This plate ties a small quadcopter's body together; we need 5 a year. Measure from its centre, with X along the craft's shaft. Four arm roots, 16 mm wide, lie under it on the diagonals from 32 mm outward. Each has a 2 mm dowel at 36.5 mm and takes an M2 screw at 43.5 mm, under a post's foot that ends at 47 mm. On top, two shaft saddles stand at X = ±33 mm, each held by two M2 screws 14 mm apart along Y. A hard landing puts up to 42 N on one saddle. Circuit boards stand on M3 screws in a 30.5 mm square. Each arm's plug, 8.4 x 6.3 mm, must pass through at 28.75 mm on its diagonal. A battery stop, 2.5 mm thick with a 19 mm tab, enters at Y = 36.25 mm. Use is dry and indoors.

The saddles carry the whole craft, so their load should reach the arms by the shortest way. Each side of the plate is a straight strip from arm to arm with a saddle at its middle. Beside the 50 x 19 mm window the strip is 12.5 mm wide, or 10.8 mm at a screw hole.

Taken as held by the posts' feet, 56 mm apart, it sees 42 x 56 / 8 = 294 N·mm. At 2.5 mm thick that is 294 / 11.2 = 26 MPa, against about 40 for ABS.

Everything lies in one plane, so the plate is milled from ABS sheet with a 2 mm cutter, and the corners of the stop's slot are filed square. A laser would melt the edges, could set the sheet alight and gives off hydrogen cyanide from ABS. The 2.05 mm dowel holes set the arms' positions and are drilled in a jig afterwards. The plugs get 7.5 x 10 mm slots. A tongue at the rear carries the stop's slot, with 0.2 mm of play and 2.9 mm of plate behind the slot.

The model, in FreeCAD:

```python
"""Centre deck. Each side is a beam from arm to arm, with a saddle of the shaft at its middle."""

import math
import FreeCAD as App
import Part
from FreeCAD import Vector

DOWEL_AT, SCREW_AT = 36.5, 43.5
DOWEL_HOLE = 2.05
M2_CLEAR, M3_CLEAR = 2.4, 3.4
DECK_T = 2.5
DECK_EDGE, DECK_NOSE, DECK_REACH, DECK_TONGUE = 27, 24, 47, 12  # front and rear edge and its width; the corners on the arms
DECK_WINDOW = (50, 19, 5)
WIRE_HOLE_AT, WIRE_HOLE = 28.75, (7.5, 10, 2)  # each arm's plug passes through its slot
BELLY_WINDOW = 46
CLAMP_X = 33
CLAMP_PITCH = 14
STACK_PITCH = 30.5
BATTERY_SIZE, BATTERY_Y = (34, 66, 21), 2
BATTERY_TAIL = BATTERY_Y + BATTERY_SIZE[1] / 2
STOP_TAB = 19
STOP_PLAY = 0.2
STOP_MARGIN = 3
STOP_Y = BATTERY_TAIL + DECK_T / 2
STOP_REACH = STOP_Y + DECK_T / 2 + STOP_MARGIN


def outline(corners):
    """A polygon. A corner is (x, y) or (x, y, radius)."""
    points = [Vector(c[0], c[1], 0) for c in corners]
    arcs, ends = [], []
    for i, corner in enumerate(corners):
        p = points[i]
        if len(corner) == 2:
            arcs.append(None)
            ends.append((p, p))
            continue
        radius = corner[2]
        back = (points[i - 1] - p).normalize()
        ahead = (points[(i + 1) % len(points)] - p).normalize()
        half = back.getAngle(ahead) / 2
        start = p + back * (radius / math.tan(half))
        stop = p + ahead * (radius / math.tan(half))
        middle = p + (back + ahead).normalize() * (radius / math.sin(half) - radius)
        arcs.append(Part.Arc(start, middle, stop).toShape())
        ends.append((start, stop))
    edges = []
    for i, arc in enumerate(arcs):
        if arc:
            edges.append(arc)
        edges.append(Part.makeLine(ends[i][1], ends[(i + 1) % len(ends)][0]))
    return Part.Face(Part.Wire(edges))


def both_sides(half):
    """The corners of an outline that is symmetric about X."""
    return half + [(c[0], -c[1], *c[2:]) for c in reversed(half)]


def stop_tongue():
    """The tongue at the plate's rear, which carries the battery's stop."""
    half = DECK_NOSE / 2
    return outline([(half, BELLY_WINDOW / 2 + 1), (half, STOP_REACH, 2), (-half, STOP_REACH, 2), (-half, BELLY_WINDOW / 2 + 1)])


def window(length, width, radius):
    """A cutter for a rounded rectangle, centred on the origin."""
    x, y = length / 2, width / 2
    return outline([(x, -y, radius), (x, y, radius), (-x, y, radius), (-x, -y, radius)]).extrude(Vector(0, 0, DECK_T))


def hole(x, y, d):
    """A cutter for a round hole."""
    return Part.makeCylinder(d / 2, DECK_T, Vector(x, y, 0))


def on_arms(shape):
    """Copies of a shape on the X axis, one on each arm."""
    return [shape.rotated(Vector(0, 0, 0), Vector(0, 0, 1), angle) for angle in (45, 135, 225, 315)]


side, end = (DECK_REACH + DECK_TONGUE / 2) / math.sqrt(2), (DECK_REACH - DECK_TONGUE / 2) / math.sqrt(2)
rear = [(end, side, 2), (DECK_NOSE / 2, DECK_EDGE), (-DECK_NOSE / 2, DECK_EDGE), (-end, side, 2), (-side, end, 2)]
up = Vector(0, 0, DECK_T)
deck = outline(both_sides([(side, end, 2), *rear])).extrude(up)
deck = deck.fuse(stop_tongue().extrude(up)).removeSplitter()

cutters = [window(*DECK_WINDOW)]
cutters += on_arms(window(*WIRE_HOLE).translated(Vector(WIRE_HOLE_AT, 0, 0)))
for at, d in ((DOWEL_AT, DOWEL_HOLE), (SCREW_AT, M2_CLEAR)):
    cutters += on_arms(hole(at, 0, d))
for sx in (-1, 1):
    for sy in (-1, 1):
        cutters.append(hole(sx * STACK_PITCH / 2, sy * STACK_PITCH / 2, M3_CLEAR))
        cutters.append(hole(sx * CLAMP_X, sy * CLAMP_PITCH / 2, M2_CLEAR))
slot_x, slot_y = STOP_TAB + STOP_PLAY, DECK_T + STOP_PLAY
cutters.append(Part.makeBox(slot_x, slot_y, DECK_T, Vector(-slot_x / 2, STOP_Y - slot_y / 2, 0)))

result = deck.cut(cutters)
Part.show(result)
```
